- Holds the upright shaft of a stator nest in two sealed bearings 25 x 47 x 12.
- Heights count from the top of the station plate, which is 20 thick and locates the housing in a 62 mm bore.
- Bearing centres: +26 and −89. A spacer 103 long, 30 outside, sets the distance between their inner rings.
- Above: the shaft's head, 74 across, turns at +33. A clamp post's flat face stands on the plate 45 from the axis.
- Below: the housing passes a 66 mm hole in the bed, from −60 to −90. A belt pulley's rim turns below −100.
- Belt pull at peak: 48 N m shared by two belts on a 28.6 mm radius, 840 N each, at −137.
- Wire pull: 55 N at +149.
- Up to 1670 rpm; wire ends fall around it.
- 120 a year, four per machine.

The belt pulls below both bearings, so they sit far apart, 115 mm between centres. The lower one then carries 840 x 163 / 115 = 1.2 kN.

The housing is turned from C45, 127 long, and nickel-plated. Its pilot and both 47 mm seats are ground in one holding, which keeps the shaft true to the plate's bore. The pilot is 61.96, for 0.04 of play, and leaves a wall of 7.5 round the lower seat and 2 mm to the hole in the bed.

Between the seats the bore is 42. That gives the outer rings shoulders of 2.5 and clears the spacer by 6. The lower seat is 12.5 deep for a bearing of 12, so the spacer alone sets the distance. With both shoulders tight, any error in length would load the balls. Retaining compound holds the outer rings.

A flange of 90 x 8 takes three M5 screws and just reaches the clamp post.

The model, in build123d:

```python
"""Spindle housing."""

import math
from build123d import *

UP = (0, 0, 1)
RIGHT = (1, 0, 0)
CUT = Mode.SUBTRACT


def polar(radius, angle, z=0):
    return (radius * math.cos(math.radians(angle)), radius * math.sin(math.radians(angle)), z)


def circle(diameter, count, z, start=45):
    return [polar(diameter / 2, start + 360 * k / count, z) for k in range(count)]


CLEARANCE = {3: 3.4, 4: 4.5, 5: 5.5, 6: 6.6, 8: 9, 10: 11, 12: 13.5}
COUNTERBORE = {3: 6.5, 4: 8, 5: 10, 6: 11, 8: 15, 10: 18, 12: 20}
RUN = 0.04
RELIEF_W = 1.5
RELIEF_T = 0.3
HOUSING_D, HOUSING_FLANGE, HOUSING_FLANGE_T, HOUSING_CIRCLE = 62, 90, 8, 80
HOUSING_ZS = (-95, 32)
SPINDLE_BEARING = (25, 47, 12)
BEARING_FLOAT = 0.5


def at(point, way=UP, across=None):
    """A place whose z points along way; on an upright face its y points up."""
    across = across or (RIGHT if abs(way[2]) > 0.9 else Vector(UP).cross(Vector(way)))
    return Plane(point, across, way).location


def outline(corners, plane=Plane.XY):
    """A sketch through corners (u, v) or (u, v, radius)."""
    with BuildSketch(plane) as sketch:
        Polygon(*[c[:2] for c in corners], align=None)
        for u, v, radius in (c for c in corners if len(c) == 3 and c[2]):
            fillet(sketch.vertices().sort_by_distance((u, v, 0))[0], radius)
    return sketch.sketch


def turned(profile, mode=Mode.ADD, place=Location()):
    """Revolves corners (radius, z) about the z of place."""
    revolve(place * outline(profile, Plane.XZ), Axis.Z.located(place), mode=mode)


def rounds(diameter, points, way, length, mode=Mode.ADD):
    with Locations(*[at(p, way) for p in points]):
        Cylinder(diameter / 2, length, align=(Align.CENTER, Align.CENTER, Align.MIN), mode=mode)


def drill(diameter, points, way, depth):
    rounds(diameter, points, way, depth, CUT)


def clear(size, points, way, depth, sunk=0):
    """Clearance holes for a screw size, counterbored where sunk is given."""
    drill(CLEARANCE[size], points, way, depth)
    if sunk:
        drill(COUNTERBORE[size], points, way, sunk)


def relief(radius, z, way):
    """Corners of the groove between a journal and its shoulder at z, which lies toward way."""
    return [(radius, z - way * RELIEF_W), (radius - RELIEF_T, z - way * RELIEF_W), (radius - RELIEF_T, z)]


(low, high), body, seat, wide = HOUSING_ZS, (HOUSING_D - RUN) / 2, SPINDLE_BEARING[1] / 2, SPINDLE_BEARING[2]
rim, neck, shoulder = HOUSING_FLANGE / 2, 29, 21
with BuildPart() as piece:
    turned([(seat + 0.5, low), (body - 1, low), (body, low + 2), *relief(body, 0, 1), (rim - 0.5, 0), (rim, 0.5), (rim, HOUSING_FLANGE_T - 0.5), (rim - 0.5, HOUSING_FLANGE_T),
            (neck, HOUSING_FLANGE_T, 2), (neck, high - 1), (neck - 1, high), (seat + 0.5, high), (seat, high - 1), (seat, high - wide), (shoulder, high - wide),
            (shoulder, low + wide + BEARING_FLOAT), (seat, low + wide + BEARING_FLOAT), (seat, low + 1)])
    clear(5, circle(HOUSING_CIRCLE, 3, 0, 0), UP, HOUSING_FLANGE_T)

result = piece.part
```
